Two cables enter a small motor through sealed glands. To change the motor, a fitter has to take cables, glands and plugs off together, so the glands sit in this separate part.

Datum: the point midway between the two openings in the motor's wall.

- Openings: 16 mm each, 10 mm to the right (power) and 10 mm to the left (signals).
- Glands on those centres: M16 × 1.5 with a 19 mm hexagon, M12 × 1.5 with a 15 mm hexagon. Their threads are 6 mm long.
- Four M3 threads in the wall, 38 mm apart across and 22 mm up and down.
- The flat face is 51 mm wide over its edges, which are rounded by 6 mm; the wall ends 16.8 mm above the datum, under the motor's cover.
- A rubber gasket lies underneath, squeezed from 1.5 to 1.2 mm.
- IP67, cables tugged as the robot moves. Yearly need: 600.

The face and the wall's end leave room for about 50 × 33 mm, so I make the plate 48 × 32 mm with 4 mm corners. Its ends run about 1 mm onto the rounded edges, where the face drops by less than 0.1 mm and the gasket makes it up. It is a flat piece with six holes: laser-cut from 6 mm 6061, then tapped for the two glands.

Thickness follows from the threads. At a pitch of 1.5 mm, 6 mm gives four turns, and it matches the length of the glands' threads, so they end flush and don't foul the openings. It also keeps the plate stiff over the gasket when a cable is tugged.

On centres 20 mm apart the two hexagons just turn past each other: their corners reach 11.0 and 8.7 mm. Between the two threads 6 mm of metal remains. The four screw holes are 3.5 mm and lie outside both glands, so their heads can be reached with the cables fitted.

CAD program (CadQuery, mm):

```python
"""Wrist motor gland plate.

z = 0 is its gasket side, 1.2 mm off the motor's wall; x points right, y up and z out of the motor.
"""

import cadquery as cq

POWER_GLAND = 16
GLAND_X = 10  # the power gland's offset
PLATE = (48, 32)
SCREWS = (38, 22)  # the screws' spacing
SCREW = 3
GLAND_PLATE_T = 6
SIGNAL_GLAND = 12

plate = (
    cq.Workplane("XY")
    .box(*PLATE, GLAND_PLATE_T, centered=(True, True, False))
    .edges("|Z")
    .fillet(4)
)

top = cq.Plane.XY(origin=(0, 0, GLAND_PLATE_T))

# power gland thread
plate = plate.copyWorkplane(cq.Workplane(top)).pushPoints([(GLAND_X, 0)]).hole(POWER_GLAND)

# signal gland thread
plate = plate.copyWorkplane(cq.Workplane(top)).pushPoints([(-GLAND_X, 0)]).hole(SIGNAL_GLAND)

# screw holes
plate = plate.copyWorkplane(cq.Workplane(top)).rarray(*SCREWS, 2, 2).hole(SCREW + 0.5)

result = plate
```
